Under the column of a sprue picker lies the plate on which it turns by hand, a quarter turn from work to mould change.

Datum: the swivel axis, X to the rear, and the foot's top face.
- Foot: a flat ring 170 mm across, with a 59.9 mm spigot 10.5 mm high. A clamp disc, 86 mm across, must land on the plate and not on the spigot.
- Stop pin in the foot: 10 mm thick, 10 mm high, at radius 52 mm and 45° from X. It must stop the plate at 0° and at 90° anticlockwise.
- Column, from above: M10 screws at x ±26, y ±68; 6 mm dowels at x ±76, y 0.
- Index plunger, M16 x 1.5, at x 0, y 73. It may take 8.4 kN sideways.
- The column tilts the plate with up to about 700 N·m.
- 300 a year.

Tilting is resisted by the clamp's pull times the distance to the rim, so the plate uses the foot's whole 170 mm.

At 11 mm thick it stands 0.5 mm above the spigot, so the clamp disc grips the plate. The plunger's thread then bears 8.4 kN on 16 x 11 mm, or 48 MPa, which C45 takes easily.

The stop is a 10.4 mm wide arc track at radius 52 mm. The pin has 0.4 mm of play in it, so the track's centreline is cut 0.44° short of 90°. The plate then stops at exactly 0° and 90°, and the plunger finds its hole.

The column's screws and the plunger get through threads, and the dowels a press fit.

The plate is turned from a slice of bar, so bore and faces run true; the track is milled. It is blackened, as both faces must stay flat.

The part in FreeCAD (millimetres):

```python
"""Swivel plate."""

import math
import FreeCAD as App
import Part
from FreeCAD import Vector

SIDES = (-1, 1)
LEAD_IN = 0.5
PRESS = 0.02  # seats for dowels and pressed bearings are so much under size
SWIVEL_RANGE = 90
SWIVEL_T = 11
RING_D = 170
SPIGOT_D = 60
STOP_PIN_R, STOP_PIN_ANGLE, STOP_PIN_D, STOP_TRACK = 52, 45, 10, 10.4
STOP_ARC = SWIVEL_RANGE - math.degrees((STOP_TRACK - STOP_PIN_D) / STOP_PIN_R)  # less the track's play, so that the stop lines up the index plunger
STOP_ARC_START = STOP_PIN_ANGLE - (SWIVEL_RANGE + STOP_ARC) / 2
INDEX_THREAD = 16
INDEX_Y = 73
COLUMN_BOLT = (26, 68)
COLUMN_BOLTS = [(sx * COLUMN_BOLT[0], sy * COLUMN_BOLT[1]) for sx in SIDES for sy in SIDES]
COLUMN_DOWEL = 76
COLUMN_DOWEL_D = 6


def drill(d, x, y):
    """A cutter for a hole through the plate."""
    return Part.makeCylinder(d / 2, SWIVEL_T, Vector(x, y, 0))


def polar(radius, angle):
    a = math.radians(angle)
    return Vector(radius * math.cos(a), radius * math.sin(a), 0)


def arc_slot(radius, start, sweep, width):
    """A face along an arc about the origin, with round ends."""
    end, middle, half = start + sweep, start + sweep / 2, width / 2
    inner, outer = radius - half, radius + half
    arcs = [
        Part.Arc(polar(outer, start), polar(outer, middle), polar(outer, end)),
        Part.Arc(polar(outer, end), polar(radius, end) + polar(half, end + 90), polar(inner, end)),
        Part.Arc(polar(inner, end), polar(inner, middle), polar(inner, start)),
        Part.Arc(polar(inner, start), polar(radius, start) + polar(half, start - 90), polar(outer, start)),
    ]
    return Part.Face(Part.Wire([a.toShape() for a in arcs]))


plate = Part.makeCylinder(RING_D / 2, SWIVEL_T).cut(drill(SPIGOT_D, 0, 0))

# both rims, and the spigot bore's lead-in on the underside
edges = [
    e for e in plate.Edges
    if isinstance(e.Curve, Part.Circle)
    and (e.Curve.Radius > SPIGOT_D / 2 + 1 or e.Curve.Center.z < SWIVEL_T / 2)
]
plate = plate.makeChamfer(LEAD_IN, edges)

# the stop pin's track
track = arc_slot(STOP_PIN_R, STOP_ARC_START, STOP_ARC, STOP_TRACK)
plate = plate.cut(track.extrude(Vector(0, 0, SWIVEL_T)))

SWIVEL_PLATE_HOLES = [
    *(drill(10, x, y) for x, y in COLUMN_BOLTS),
    drill(INDEX_THREAD, 0, INDEX_Y),
    *(drill(COLUMN_DOWEL_D - PRESS, s * COLUMN_DOWEL, 0) for s in SIDES),
]
for hole in SWIVEL_PLATE_HOLES:
    plate = plate.cut(hole)

result = plate
Part.show(result)
```
